Each end of a machine cabinet has a service opening that needs a removable cover. The gear unit goes in and out through the left one.
- The opening is 308 mm wide and 525 mm high, in a frame whose outer face the cover should match.
- 12 mm behind that face, a lip 14 mm wide runs round the opening.
- Four standoffs with M6 threads end just under the outer face. From the opening's centre they stand at ±133 mm across and ±234.5 mm up.
- The cover carries no load beyond handling and knocks. One person takes it off and holds it.
- Cement dust and mill scale are all around; the machine stands under a roof.
- Both ends have the same opening, so 1,600 covers a year.

With no load to carry, the cover can be thin, but a flat thin sheet would flap and leave a gap for dust. I make it a shallow pan of 0.8 mm DC01. Its rim is folded back by 12 mm on all four sides, which stiffens the sheet, brings its face flush with the frame and rests on the lip behind.

It measures 303 x 520 mm, 2.5 mm less than the opening on each side. The rim still lands well inside the 14 mm lip, and the cover goes in without forcing.

The sheet comes to 0.177 m² with its rims, so it weighs 0.177 × 0.8 × 7.85 = 1.1 kg and is easy to hold while the screws are started.

Four 6.6 mm holes take the M6 screws, which draw the sheet on to the standoffs and don't bend it inward. The pattern is symmetrical, so one part fits both ends. Laser and brake give it its shape. Whoever takes it off holds it by the rim, where the cut edge of such thin sheet would slice a hand, so all cut edges are brushed to a radius of 0.2 mm before folding; the model doesn't show this. Then it is powder coated.

The model, in FreeCAD:

```python
"""Side panel."""

import math
import FreeCAD as App
import Part
from FreeCAD import Vector

SKIN_T = 0.8
CAB_W = 440
SILL_Z, LINTEL_Z = 132, 657
POST_SIDE = 66
SIDE_RAIL = CAB_W - 2 * POST_SIDE
REBATE = 12
GAP = 2.5
OPENING_H = LINTEL_Z - SILL_Z
PANEL_SCREW = (21, 28)  # from the corner of the opening


def folded(x, y, depth, t):
    """The section of a flange folded down at y, drawn in the plane at x; the inside radius is t."""
    def point(across, down):
        return Vector(x, y - across, -down)

    outer = 2 * t * (1 - math.sqrt(0.5))
    inner = t + t * (1 - math.sqrt(0.5))
    edges = [
        Part.LineSegment(point(3 * t, 0), point(2 * t, 0)),
        Part.Arc(point(2 * t, 0), point(outer, outer), point(0, 2 * t)),
        Part.LineSegment(point(0, 2 * t), point(0, depth)),
        Part.LineSegment(point(0, depth), point(t, depth)),
        Part.LineSegment(point(t, depth), point(t, 2 * t)),
        Part.Arc(point(t, 2 * t), point(inner, inner), point(2 * t, t)),
        Part.LineSegment(point(2 * t, t), point(3 * t, t)),
        Part.LineSegment(point(3 * t, t), point(3 * t, 0)),
    ]
    return Part.Face(Part.Wire([e.toShape() for e in edges]))


def pan(length, width, depth, t):
    """A sheet with its outer face on z = 0 and four flanges folded down, closed at the corners but for a seam of 0.3."""
    sheet = Part.makeBox(length - 4 * t, width - 4 * t, t, Vector(2 * t - length / 2, 2 * t - width / 2, -t))
    flanges = []
    for turn, span, reach, wing in ((0, length, width, 0), (90, width, length, t + 0.3), (180, length, width, 0), (270, width, length, t + 0.3)):
        bend = folded(2 * t - span / 2, reach / 2, depth, t).extrude(Vector(span - 4 * t, 0, 0))
        wall = Part.makeBox(span - 2 * wing, t, depth - 2.5 * t, Vector(wing - span / 2, reach / 2 - t, -depth))
        for shape in (bend, wall):
            flanges.append(shape.rotated(Vector(0, 0, 0), Vector(0, 0, 1), turn))
    return sheet.multiFuse(flanges).removeSplitter()


def corners(length, width):
    return [(i * length / 2, k * width / 2) for k in (-1, 1) for i in (-1, 1)]


def panel_screws(width, height):
    return corners(width - 2 * PANEL_SCREW[0], height - 2 * PANEL_SCREW[1])


width = SIDE_RAIL
height = OPENING_H

part = pan(width - 2 * GAP, height - 2 * GAP, REBATE, SKIN_T)
holes = [Part.makeCylinder(6.6 / 2, SKIN_T + 2, Vector(x, y, -SKIN_T - 1)) for x, y in panel_screws(width, height)]

result = part.cut(holes)
Part.show(result)
```
